- Carries a quadcopter's camera and tilts it ±45°.
- Datum: tilt axis (x) at the camera's middle; distances in mm.
- Camera: 14 x 14, from 3 ahead to 9 behind the axis; lens 10.5 diameter, to 8 ahead; M2 holes in both sides, 6.3 behind. Its cable leaves rearward.
- Pivots: M2 shoulder screws, 3 diameter, shoulders ending at x ±11.2; fixed cheeks start at ±13.4.
- Drive: a module 1 gear, 22 teeth to the full circle, axis 22 behind, teeth from x 9.4 to 12.6; 80 N mm at most.
- Spring round the right pivot: inside diameter 6.4, x −8.9 to −12.7; its moving leg runs rearward 3.4 above the axis and pushes upward.
- Room: radius 13 about the axis.
- 300 a year.

Camera box, gear and pivots become one PA12 powder print, so nothing can slip between drive and lens. It is printed with the gear flat, and both hubs are then reamed in line to 3 mm, because the two pivots must share an axis.

The camera enters from behind into a 14.3 mm pocket with walls of 1.45 mm, and two side screws hold it. A ring round the lens and a small apron with two slotted legs form the front. Everything is trimmed to a 12.5 mm swing.

The hubs are 5.6 mm across and stop 0.8 mm short of the cheeks. Each holds a 4 mm insert and guides the last 1.4 mm of the screw's shoulder. The gear sector has nine teeth, as 90° of travel uses 5.5 pitches and needs teeth in mesh at both ends. It joins the body through the left hub, where 80 N mm gives 2.5 MPa. A hole through the sector admits the camera screw. A peg on the right takes the spring's leg.

The model, in build123d:

```python
"""Camera cradle."""

import math
from functools import cache
from build123d import *

SIDES = (1, -1)
CUT = Mode.SUBTRACT
PLAY = 0.3                                    # round printed pieces that slip into place
M2_CLEAR = 2.2
M2_BORE = 4.4
CAMERA_W = 14
CAMERA_Y = (-3, 9)
LENS_D = 10.5
CAMERA_SCREW_Y = 6.3
CRADLE_W, CRADLE_FACE_W, CRADLE_FACE_Y = 8.6, 13.4, -8.5
MODULE, GEAR_TEETH, BACKLASH, GEAR_X = 1, 22, 0.4, (9.4, 12.6)
GEAR_TIP, CRADLE_SWING = MODULE * (GEAR_TEETH / 2 + 0.85), 12.5      # radii
PIVOT_BEARING = (3, 7, 3)
HUB_R = 2.8
SPRING_WIRE = 0.4
SPRING_R = 3.4
SPRING_PEG, SPRING_PEG_AT = (2.4, 2.4, 1.5), 6.5                     # long, wide, thick; its place along each leg


def box(x, y, z):
    """A block between two values on each axis."""
    return Solid.make_box(*(abs(b - a) for a, b in (x, y, z)), Plane((min(x), min(y), min(z))))


def rod(start, way, d, length):
    return Solid.make_cylinder(d / 2, length, Plane(start, z_dir=way))


def polar(r, angle, centre=(0, 0)):
    return centre[0] + r * math.cos(math.radians(angle)), centre[1] + r * math.sin(math.radians(angle))


def front_plane(y):
    """Across the aircraft at y: x to the right, z up, extruding toward the nose."""
    return Plane.XZ.offset(-y)


def sector(teeth, facing):
    """A sector of an involute spur gear, 20 degree pressure angle, with its middle toward that angle."""
    pitch, pressure = MODULE * GEAR_TEETH / 2, math.radians(20)
    base, tip, root, step = pitch * math.cos(pressure), GEAR_TIP, pitch - 1.35 * MODULE, 360 / GEAR_TEETH
    involute = lambda r: math.tan(math.acos(base / r)) - math.acos(base / r)
    half = lambda r: math.degrees((math.pi * MODULE - BACKLASH) / 4 / pitch + involute(pitch) - involute(max(r, base)))
    middles = [facing + step * (k - (teeth - 1) / 2) for k in range(teeth)]
    radii = (base, (base + pitch) / 2, pitch, (pitch + tip) / 2, tip)
    with BuildSketch() as gear:
        with BuildLine():
            for k, middle in enumerate(middles):
                for s in SIDES:
                    Spline(*[polar(r, middle + s * half(r)) for r in radii])
                    Line(polar(root, middle + s * half(root)), polar(base, middle + s * half(base)))
                Line(polar(tip, middle - half(tip)), polar(tip, middle + half(tip)))
                if k:
                    Line(polar(root, middles[k - 1] + half(root)), polar(root, middle - half(root)))
            Polyline(polar(root, middles[0] - half(root)), (0, 0), polar(root, middles[-1] + half(root)))
        make_face()
    return gear.sketch


@cache
def make_cradle():
    """About the tilt axis."""
    pocket = CAMERA_W / 2 + PLAY / 2
    with BuildPart() as cradle:
        with BuildSketch(front_plane(CAMERA_Y[1] - 0.5)):
            RectangleRounded(2 * CRADLE_W, 2 * CRADLE_W, 1.5)
        extrude(amount=CAMERA_Y[1] - CAMERA_Y[0] + 1)
        chamfer(cradle.edges().group_by(Axis.Y)[0], 1)
        with BuildSketch(front_plane(CAMERA_Y[0] - 1)):
            Circle(CRADLE_FACE_W / 2)
        extrude(amount=CAMERA_Y[0] - 1 - CRADLE_FACE_Y)
        with BuildSketch(front_plane(CRADLE_FACE_Y + 1.6)) as apron:   # two slotted legs under the lens
            Rectangle(CRADLE_FACE_W, 10, align=(Align.CENTER, Align.MAX))
            with Locations((0, -10)):
                Rectangle(6.6, 3.2, mode=CUT)
            fillet(apron.vertices().filter_by(lambda v: v.Y < -1), 0.6)
            with Locations((-5, -7.1), (5, -7.1)):
                RectangleRounded(1.4, 2.6, 0.4, mode=CUT)
        extrude(amount=1.6)
        add(rod((-CRADLE_W, 0, 0), (1, 0, 0), 2 * CRADLE_SWING, 2 * CRADLE_W), mode=Mode.INTERSECT)
        add(rod((-GEAR_X[1], 0, 0), (1, 0, 0), 2 * HUB_R, 2 * GEAR_X[1]))   # hubs
        with Locations((0.5 - CRADLE_W, SPRING_PEG_AT, SPRING_R + SPRING_WIRE / 2)):   # peg over the spring's rear leg
            Box(SPRING_PEG[0] + 0.5, *SPRING_PEG[1:], align=(Align.MAX, Align.CENTER, Align.MIN))
        extrude(Plane.YZ.offset(GEAR_X[0]) * sector(9, 0), amount=GEAR_X[1] - GEAR_X[0], dir=(1, 0, 0))
        add(box((-pocket, pocket), (CAMERA_Y[0] - PLAY, 12), (-pocket, pocket)), mode=CUT)
        add(rod((0, 0, 0), (0, -1, 0), LENS_D + 2 * PLAY, 12), mode=CUT)
        for s in SIDES:
            add(rod((0, 0, 0), (s, 0, 0), PIVOT_BEARING[0], GEAR_X[1]), mode=CUT)   # reamed in line: holds the insert and pilots the screw's shoulder
            add([rod((0, CAMERA_SCREW_Y, 0), (s, 0, 0), M2_CLEAR, 10), rod((s * CRADLE_W, CAMERA_SCREW_Y, 0), (s, 0, 0), M2_BORE - 0.2, 6)], mode=CUT)
    return cradle.part


result = make_cradle()
```
